In a stick-slip piezo stage, one small pad drives the platform by friction, slips back at each fast stroke of a sawtooth of up to 2 kHz, and acts as the brake when the power is off. It sits in a notch in a steel shoe, 2.05 mm wide and 0.7 mm deep with 0.2 mm radii in its floor corners, and bears on the middle of a flat alumina track, 3 mm wide, that lies 1.2 mm from the notch's floor. A spring presses it on with 20 N, it must hold 3 N along the track even if the shoe leans slightly, and it runs ungreased in dry laboratory air; 400 are needed a year.

Every step ends in a slip, so wear decides the material. Alumina on the alumina track is hard and needs no grease, which would cost grip. At an expected friction of 0.19, still to be tested, 20 x 0.19 gives 3.8 N against the 3 N required.

The pad is a plain button, 2 mm across and 1.2 mm high, a shape that can be pressed and fired with a simple die. Only the running face is then lapped, in a spherical cup.

That face is an R20 crown. A flat face would ride on its edge as soon as the shoe leaned. On the crown the contact moves by only 20 x sin 1°, or 0.35 mm, for each degree, so it stays inside the 1 mm radius of the button up to a lean of about 2.9°.

The button stands 0.5 mm out of its notch, which keeps the steel shoe off the track. A 0.2 mm chamfer round its foot clears the notch's corner radii, so it seats flat on the floor.

The model, in build123d:

```python
"""Friction pad. A button with a lapped spherical crown, which keeps the contact off its edge up to a lean of about 2.9 degrees."""

from build123d import *

UP = (Align.CENTER, Align.CENTER, Align.MIN)
DOWN = (Align.CENTER, Align.CENTER, Align.MAX)
WIRE_R = 0.2
BUTTON_D, BUTTON_H, CROWN_R = 2, 1.2, 20
stock = 0

with BuildPart() as p:
    Cylinder(BUTTON_D / 2, 2 * BUTTON_H, align=UP)
    chamfer(p.edges().sort_by(Axis.Z)[0], WIRE_R)
    with Locations((0, 0, BUTTON_H + stock)):
        Sphere(CROWN_R, align=DOWN, mode=Mode.INTERSECT)

result = p.part
```
